The side of a robot's wrist has a gear room, closed by a screwed cover. This seal keeps the soft grease in, and dust and splashes out (IP54).

- The room is three joined round pockets along one line: Ø122 at 0, Ø62 at −53.25 and Ø86 at −96 mm.
- The cover has a flat recess 0.8 mm deep, which reaches 3.5 mm beyond each pocket's edge. Around it, cover and wrist meet metal to metal.
- Eight M4 screws stand just outside the recess.
- The cover comes off for service, and the seal must be easy to lay in and replace.
- Mineral grease, 5 to 40 °C outside and warmer within.
- 200 a year, plus spares.

Because the cover closes metal to metal, the recess sets the squeeze, not the fitter's wrench. A 1 mm sheet in 0.8 mm of depth is pressed by a fifth, enough to seal against soft grease without pushing the cover up between its screws.

NBR stands mineral grease. The shape is flat and the volume small, so it is laser-cut from sheet without a die.

The outline follows the three pockets as one closed loop. Its outer edge lies 3.3 mm beyond them, 0.2 mm inside the recess, so it drops in easily and locates itself. It needs no screw holes, as all eight screws pass outside. Toward the room it runs 3 mm past the pockets' edges. This makes the band 6.3 mm wide, firm enough to handle, and leaves an open side where the squeezed rubber can go.

CAD program (CadQuery, mm):

```python
"""Wrist gasket."""

import cadquery as cq

MODULE = 1.5
IDLER_TEETH = 35
SIDE_SHAFT = -96
SIDE_TEETH = (36, 22)  # with an idler between them: 7.2 m/s at top speed
GASKET = 1
GASKET_LAND = 3.5

SIDE_AT, SIDE_IDLER_AT = (SIDE_SHAFT, 0), (-MODULE * (SIDE_TEETH[0] + IDLER_TEETH) / 2, 0)
SIDE_ROOMS = [(122, (0, 0)), (86, SIDE_AT), (62, SIDE_IDLER_AT)]


def rooms(margin):
    """The joined discs of the rooms, each wider by the margin all round."""
    body = cq.Workplane("XY")
    for d, at in SIDE_ROOMS:
        body = body.union(cq.Workplane("XY").moveTo(*at).circle(d / 2 + margin).extrude(GASKET))
    return body


outer, inner = (rooms(margin) for margin in (GASKET_LAND - 0.2, -3))

result = outer.cut(inner)
```
